- Job: raise a satellite antenna over a buoy's deck and give it a metal ground plane, at least 60 mm each way.
- Datum: deck surface, on the antenna's axis.
- Antenna: 64 mm across, 85 g, on an insulating disc 65 mm across and 6 mm thick. Its M12 x 1 stud is 12 mm long and takes a 2 mm nut.
- A coaxial lead leaves the stud's end downward and needs 15 mm to turn.
- Four M3 pillars, 25 mm high, at x ±26, y ±24.5.
- Room: 75 x 85 mm.
- In a snatch the antenna pulls with 85 g x 45 m/s², about 4 N.
- 200 a year, in damp air.

A ground plane has to be metal, and 4 N asks for little strength, so a bent strip of 2 mm 5052-H32 aluminium is enough. Laser cutting and two bends need no special tool.

The stud checks the thickness. Disc and sheet take 6 + 2 = 8 mm, which leaves 4 mm for the 2 mm nut. The stud then ends 21 mm above the deck, enough for the lead to turn.

The top is 62 x 72 mm. Its pillar holes lie 35.7 mm from the axis, so screw heads 5.6 mm across just clear the disc. The middle hole is 12.5 mm.

Both ends are bent down into legs, which stiffen the strip across its width. They measure 26 mm over the top and stop 1 mm above the deck. The four pillars alone then set the height, and the bridge cannot rock on its legs. The two other sides stay open for the lead.

The model, in FreeCAD:

```python
"""Antenna bridge. The underside of the top is z = 0."""

import FreeCAD as App
import Part
from FreeCAD import Vector

M3_CLEAR = 3.4
BRIDGE = (62, 72)
BRIDGE_T = 2
BRIDGE_R = 2
BRIDGE_LEG = 26
BRIDGE_HOLES = [(x, y) for x in (-26, 26) for y in (-24.5, 24.5)]
PUCK_HOLE_D = 12.5


def rounded_block(length, width, height, radius):
    """A block hanging from z = 0, its two upper edges along x rounded."""
    block = Part.makeBox(length, width, height, Vector(-length / 2, -width / 2, -height))
    edges = [
        e for e in block.Edges
        if abs(e.CenterOfMass.z) < 0.01 and abs(e.CenterOfMass.x) < 0.01
    ]
    return block.makeFillet(radius, edges)


def channel(length, width, height, thickness, radius):
    """A bent U along x, the underside of its top on z = 0."""
    outer = rounded_block(length, width, height, radius + thickness)
    inner = rounded_block(length, width - 2 * thickness, height - thickness, radius)
    return outer.translated(Vector(0, 0, thickness)).cut(inner)


def hole(x, y, diameter):
    """A cutter through the top."""
    return Part.makeCylinder(diameter / 2, BRIDGE_T + 2, Vector(x, y, -1))


bridge = channel(BRIDGE[0], BRIDGE[1], BRIDGE_LEG, BRIDGE_T, BRIDGE_R)
bridge = bridge.cut(hole(0, 0, PUCK_HOLE_D))
for x, y in BRIDGE_HOLES:
    bridge = bridge.cut(hole(x, y, M3_CLEAR))

result = bridge.removeSplitter()
Part.show(result)
```
